Design the hub on which a support arm of a therapy chair turns by hand.

- It turns on a fixed upright pin, 16 mm in diameter, between two steel plates whose inner faces are 42.3 mm apart.
- Two plastic bushes enter from the ends: 16 mm bore, 18 mm outside, 11 mm long, with a flange 24 mm across and 1 mm thick. The flanges run on the plates.
- A box tube, 20 mm wide and 40 mm high, is joined to its side and carries the load.
- Load through that tube: 84 N m about the tube's length, and 150 N hanging 180 mm from the pin.
- Motion: occasional, over 126 degrees.
- Dry, indoors, no lubrication in service.
- Quantity: 1,000 a year.

Two moments tip the hub on its pin: 84 N m and 150 N x 180 mm = 27 N m, together 88 N m. The bushes' middles are 29 mm apart, so each takes 3.0 kN. On 16 x 11 mm that is 17 MPa, which sets the length: as long as the plates allow. With two 1 mm flanges, a 40 mm hub leaves 0.3 mm of float.

I turn it from S235 bar, which welds to the tube without preheating. The outside is 30 mm. That gives the 24 mm flanges a full face to seat on and leaves a 6 mm wall, which limits the weld's pull on the bore but does not keep it within the 0.018 mm of an H7 seat. So I bore the hub to 17.8 mm, and ream it to the drawn 18 mm, H7, after welding.

The 18 mm bore runs right through, so both bush seats share one axis. Each mouth has a 0.5 mm lead-in for pressing the bushes, and the outer edges are broken by 0.3 mm.

The part in CadQuery (millimetres):

```python
"""Swivel hub."""

import cadquery as cq

ARM_H = 40
HUB_D = 30
BUSH_D = 18
LEAD_IN = 0.5  # at the mouths of press and close fits


def make_swivel_hub():
    return (
        cq.Workplane("XY")
        .cylinder(ARM_H, HUB_D / 2)
        .faces("<Z or >Z")
        .edges()
        .chamfer(0.3)
        .faces(">Z")
        .workplane(origin=(0, 0, 0))
        .hole(BUSH_D)
        .faces("<Z or >Z")
        .edges(cq.selectors.RadiusNthSelector(0))
        .chamfer(LEAD_IN)
    )


result = make_swivel_hub()
```
